The top and the bottom of a steel wall box are the same piece, so we need 8,000 a year. It closes the end of a folded shell and completes the door opening's edge.

Datum: the middle of the body's front edge, on the outer end face. The shell is 280 mm wide and 142 mm deep, in 1.5 mm sheet, with 3 mm outside radius at its two back corners. Its edges end 1.5 mm inside the datum face.

The shell's opening edge has a rim in the front plane reaching 25 mm in, a neck rising to 17.3 mm in front of that plane, and a lip turned outward to 17 mm from the outside. This piece must carry that section on across the end and meet it at both corners. A foam seal runs over the joint, and the box is hosed to IP66. Outer seams must look smooth under paint.

This piece continues a section that its neighbour already fixes, so I use the same sheet and bends: 1.5 mm DC01 with 1.5 mm inside radius, laser-cut and folded.

The plate lies flat on the shell's edges rather than fitting between its sides. The seam then runs along the outside on three edges, where a torch and a grinder can reach it. The plate's back corners take the shell's 3 mm radius, so nothing overhangs. After welding, the three seam edges are dressed to a 1.4 mm radius, just under the sheet's thickness.

Rim, neck and lip are mitred at both ends, with 0.1 mm set back for weld. The lip's mitres must be ground flat, because the foam seal crosses them and a ridge there would be a leak. The piece is symmetrical, so one blank serves top and bottom.

The model, in CadQuery:

```python
"""End wall."""

import math

import cadquery as cq

WIDTH = 280
DEPTH = 165
SHEET = 1.5
BEND = 1.5  # inside radius
EDGE = BEND + SHEET  # outside radius
RIM_Y = 23  # from the door's face back to the body's front face, which is y = 0 here
BODY_DEPTH = DEPTH - RIM_Y
DRESS = 1.4  # radius to which the end seams are ground
WELD_GAP = 0.1  # at each side of a mitre; the welds that fill the mitres are not drawn
RIM, LIP = 25, 8  # gutter round the opening
SEAL_GAP = 4.2  # from door to lip; hinge play and the door's spring widen it by 0.2 to 0.6
NECK = RIM_Y - SHEET - SEAL_GAP


def gutter_section():
    """Sheet from a wall through rim, neck and lip; x runs inward from the outside."""
    mid = EDGE * (1 - math.sqrt(0.5))
    return (
        cq.Workplane("XY", origin=(0, 0, -WIDTH / 2))
        .moveTo(0, EDGE)
        .threePointArc((mid, mid), (EDGE, 0))
        .lineTo(RIM - EDGE, 0)
        .tangentArcPoint((RIM - SHEET, -BEND), relative=False)
        .lineTo(RIM - SHEET, EDGE - NECK)
        .tangentArcPoint((RIM - EDGE, SHEET - NECK), relative=False)
        .lineTo(RIM - LIP, SHEET - NECK)
        .lineTo(RIM - LIP, -NECK)
        .lineTo(RIM - EDGE, -NECK)
        .tangentArcPoint((RIM, EDGE - NECK), relative=False)
        .lineTo(RIM, -BEND)
        .tangentArcPoint((RIM - EDGE, SHEET), relative=False)
        .lineTo(EDGE, SHEET)
        .tangentArcPoint((SHEET, EDGE), relative=False)
        .close()
    )


def mitre():
    """Point, direction and set-back along the section, so that two such strips meet edge to edge."""
    radius = BEND + SHEET / 2  # middle of the sheet
    bends = [  # centre, start angle, turn
        ((EDGE, EDGE), 180, 1),
        ((RIM - EDGE, -BEND), 90, -1),
        ((RIM - EDGE, EDGE - NECK), 0, -1),
    ]
    places = []
    for (x, y), start, turn in bends:
        for step in (0, 30, 60, 90):
            a = math.radians(start + turn * step)
            point = (x + radius * math.cos(a), y + radius * math.sin(a))
            places.append((point, (-turn * math.sin(a), turn * math.cos(a))))
    places.append(((RIM - LIP, SHEET / 2 - NECK), (-1, 0)))
    return [(p, way, p[0] + abs(way[1]) * SHEET / 2 + WELD_GAP) for p, way in places]


def mitred_strip():
    """A folded edge of that section, along z and mitred at both ends."""
    strip = gutter_section().extrude(WIDTH)
    for end in (-WIDTH / 2, WIDTH / 2):
        sections = [
            cq.Workplane(cq.Plane(origin=(*point, end), xDir=(0, 0, 1), normal=(*way, 0)))
            .rect(2 * set_back, 1.5 * SHEET)
            .val()
            for point, way, set_back in mitre()
        ]
        strip = strip.cut(cq.Workplane(obj=cq.Solid.makeLoft(sections, True)))
    return strip


gutter = mitred_strip().rotate((0, 0, 0), (0, 1, 0), -90)

result = (
    cq.Workplane("XY", origin=(0, EDGE, 0))  # lies on the shell's edges
    .box(WIDTH, BODY_DEPTH - EDGE, SHEET, centered=(True, False, False))
    .edges("|Z")
    .edges(">Y")
    .fillet(EDGE)
    .faces("<Z")
    .edges("not <Y")
    .fillet(DRESS)
    .union(gutter)
)
```
